In a small brushless motor with its bell outside, this fixed part carries two 1.5 x 4 x 2 mm ball bearings and the stator, and bolts to a 2 mm plate. Measured up from the plate, the bearings' outer faces lie at 0 and 6.9 mm; the stator has a 5.04 mm bore, rests at 3.5 mm and is 2.45 mm tall, with insulation under it from 6.3 mm diameter outward and wires down to 2.6 mm; three 0.7 mm leads, side by side, slope from the wires down to the plate and out under the turning ring, midway between two screws; four M2 x 4 screws come up through the plate on a 9 mm circle; and the turning ring outside, with its magnets, has a 12.3 mm bore and starts at 3.0 mm. It bears 6.2 mN m of motor torque, 0.85 N of thrust and a 33 N crash, and 32,000 are needed a year.

The bearings must share one axis, so the piece is turned from 7075-T6 bar with both seats bored, and the feet are milled afterwards. Each seat is 3.99 for a light press on the 4.0 ring, with a 0.1 lead-in. An undercut of 4.15 at the bottom lets the ring reach its shoulder, and the 3.2 bore between the shoulders clears the shaft.

The tube is 5.0 outside, which leaves 0.02 a side for the stator's adhesive. The torque loads that bond by only 6.2 / (π x 5 x 2.45 x 2.5) = 0.06 MPa. At the upper undercut 0.43 of tube wall remains. A 6.2 collar stops the stator at 3.5 and stays inside its insulation.

Four round feet form a cross, 2.2 high. That takes the 2 mm of screw that comes through the plate, and stays 0.4 under the wires and 0.8 under the turning ring. The hollows between the feet save weight, and one of them must stay open for the three leads, 2.2 wide together, on their way down to the plate.

The part in CadQuery (millimetres):

```python
"""Motor base."""

import math
import cadquery as cq

M2 = 2.0
MOTOR_PCD = 9.0
FOOT_H, FOOT_R, FOOT_GAP = 2.2, 1.8, (4.9, 1.5)
COLLAR_D, TUBE_D, TUBE_H, TUBE_BORE = 6.2, 5.0, 6.9, 3.2
BEARING_D = 4.0
BEARING_W = 2.0
SEAT_D, LEAD_IN = BEARING_D - 0.01, 0.1
RELIEF_D, RELIEF_W = BEARING_D + 0.15, 0.5  # an undercut lets each bearing reach its shoulder
STATOR_Z = 3.5


def polar(distance, angle):
    return distance * math.cos(math.radians(angle)), distance * math.sin(math.radians(angle))


def belt(circles):
    """The outline of a band laid anticlockwise round circles (x, y, r); it passes inside those with a negative r."""
    runs = []
    for (x0, y0, r0), (x1, y1, r1) in zip(circles, [*circles[1:], circles[0]]):
        way = math.atan2(y1 - y0, x1 - x0) - math.asin((r1 - r0) / math.hypot(x1 - x0, y1 - y0))
        out_x, out_y = math.sin(way), -math.cos(way)
        runs.append(((x0 + out_x * r0, y0 + out_y * r0), (x1 + out_x * r1, y1 + out_y * r1)))
    outline = cq.Workplane("XY").moveTo(*runs[0][0])
    for (_, end), (after, _) in zip(runs, [*runs[1:], runs[0]]):
        outline = outline.lineTo(*end).tangentArcPoint(after, relative=False)
    return outline.close()


def turned(points):
    """A round piece from its half section (r, z)."""
    return cq.Workplane("XZ").polyline(points).close().revolve(360, (0, 0), (0, 1))


def base_cross():
    return belt([circle for k in range(4) for circle in
                 ((*polar(MOTOR_PCD / 2, 90 * k), FOOT_R), (*polar(FOOT_GAP[0], 90 * k + 45), -FOOT_GAP[1]))])


foot = base_cross().polarArray(MOTOR_PCD / 2, 0, 360, 4).circle(M2 / 2).extrude(FOOT_H)
collar = cq.Workplane("XY").circle(COLLAR_D / 2).extrude(STATOR_Z)
tube = cq.Workplane("XY").circle(TUBE_D / 2).extrude(TUBE_H).faces(">Z").edges().chamfer(LEAD_IN)

seat = [(SEAT_D / 2 + LEAD_IN, 0), (SEAT_D / 2, LEAD_IN), (SEAT_D / 2, BEARING_W - RELIEF_W), (RELIEF_D / 2, BEARING_W - RELIEF_W),
        (RELIEF_D / 2, BEARING_W), (TUBE_BORE / 2, BEARING_W)]
bore = turned([(0, 0), *seat, *[(r, TUBE_H - z) for r, z in seat[::-1]], (0, TUBE_H)])

result = foot.union(collar).union(tube).cut(bore)
```
